Microplates in a liquid handler are clamped without power, also upside down. This lever presses the plate's front edge against a fixed jaw. Datum: pivot axis, at the underside of the frame's roof; x right, y toward the plate, z up.

- Pivot: shoulder 4 mm in diameter and 4 mm long, with a head 6 x 1.8 mm below it.
- Plate edge at x 20.5, y 9.26 mm, from z -0.5 upward. The plate is lowered from above.
- Spring: 3.4 mm across, 14.2 mm long when free, 1.9 N/mm. It stands on the frame's rib at x -20.5, y 4, z -3, and must give 6.5 N at the plate.
- A fixed 8 mm peg meets the lever at x -20.5, y -10 and pushes it 2.5 mm. The plate must then be free by at least 1.5 mm.
- The rib, at y 4, limits the swing to 8°.
- Room: z 0 to -6 under the roof, which is 4 mm thick and ends at x 16.5.
- Wiped with 70% ethanol; 15 to 30 °C.
- Quantity: 120 a year.

With equal arms of 20.5 mm, the spring's force arrives at the middle of the tip unchanged: 1.9 N/mm x 3.5 mm = 6.7 N. The turned tip touches the plate with its near edge, at x 18.5, so the plate gets a little more, about 7 N. The peg's 2.5 mm turns the lever 6.9° and draws that edge back 2.28 mm. As the plate holds it 0.74 mm back from its stop, 2.28 - 0.74 = 1.54 mm of free space remains, which only just meets the 1.5 mm asked for.

The lever is milled from PEI, which stands ethanol and creeps little under a spring that never lets go. It is 5.85 mm thick, to fit below the roof. At the pivot a recess for the screw's head leaves 3.9 mm, so the 4 mm shoulder can be tightened without pinching it. The section there is 7 mm wide less a 4.05 mm bore, and 6.7 x 20.5 = 137 N mm gives about 5 MPa.

The tip rises past the end of the roof and slopes at 30 degrees on top, so a descending plate pushes it aside. The spring sits in a 3.6 mm pocket in the knob. The lever's back stops on the rib at both ends of the 8° swing.

CAD program (FreeCAD, mm):

```python
"""Left finger. Turns about z; z = 0 is the top of the frame's roof, 4 mm above the brief's datum. Its tip presses the plate's flange, and draws back when the knob is pushed; its back meets the frame's rib at both ends of the swing."""

import FreeCAD as App
import Part
from FreeCAD import Vector
from math import cos, radians, sin

LEAD_TOP, LEAD_H, LEAD_W = 2, 3.5, 2  # the tip's lead-in, 30 degrees from upright
RIB, REACH, KNOB, FINGER_HALF = 4, 10, -10, 3.5  # from the pivot toward the plate: the frame's rib, the tip's face, the knob's end
FINGER_TOP, FINGER_PLAY, FINGER_BOTTOM, PIVOT_L, PIVOT_BORE = -4, 0.05, -9.9, 4, 4.05
SPRING_D = 3.4
SPRING_L = 11.5
SPRING_Z = -7


def prism(points, direction):
    return Part.Face(Part.makePolygon(points + points[:1])).extrude(direction)


arm, angle = 20.5, 8
top, tip, a = FINGER_TOP - FINGER_PLAY, REACH - LEAD_W - 0.8, radians(angle)
heel = (RIB - (arm + 3) * sin(a)) / cos(a)

outline = [(-arm - 3, KNOB + 3), (-arm + 3, KNOB + 3), (-arm + 3, -FINGER_HALF), (arm + 2, -FINGER_HALF), (arm + 2, REACH), (arm - 2, REACH), (arm - 2, RIB),
           (arm - 6, RIB), (0, FINGER_HALF), (-arm - 3, heel)]
body = prism([Vector(x, y, FINGER_BOTTOM) for x, y in outline], Vector(0, 0, top - FINGER_BOTTOM))
knob = Part.makeCylinder(3, top - FINGER_BOTTOM, Vector(-arm, KNOB + 3, FINGER_BOTTOM))

profile = [(tip, top), (REACH, top), (REACH, LEAD_TOP - LEAD_H), (REACH - LEAD_W, LEAD_TOP), (tip, LEAD_TOP)]
nose = prism([Vector(arm - 2, y, z) for y, z in profile], Vector(4, 0, 0))

recess = Part.makeBox(7, 2 * RIB, FINGER_TOP - PIVOT_L + FINGER_PLAY - FINGER_BOTTOM, Vector(-3.5, -RIB, FINGER_BOTTOM))
pivot_hole = Part.makeCylinder(PIVOT_BORE / 2, 15, Vector(0, 0, FINGER_BOTTOM))
spring_hole = Part.makeCylinder((SPRING_D + 0.2) / 2, SPRING_L, Vector(-arm, RIB, SPRING_Z), Vector(0, -1, 0))

finger = body.multiFuse([knob, nose]).removeSplitter()
result = finger.cut(recess).cut(pivot_hole).cut(spring_hole).removeSplitter()
Part.show(result)
```
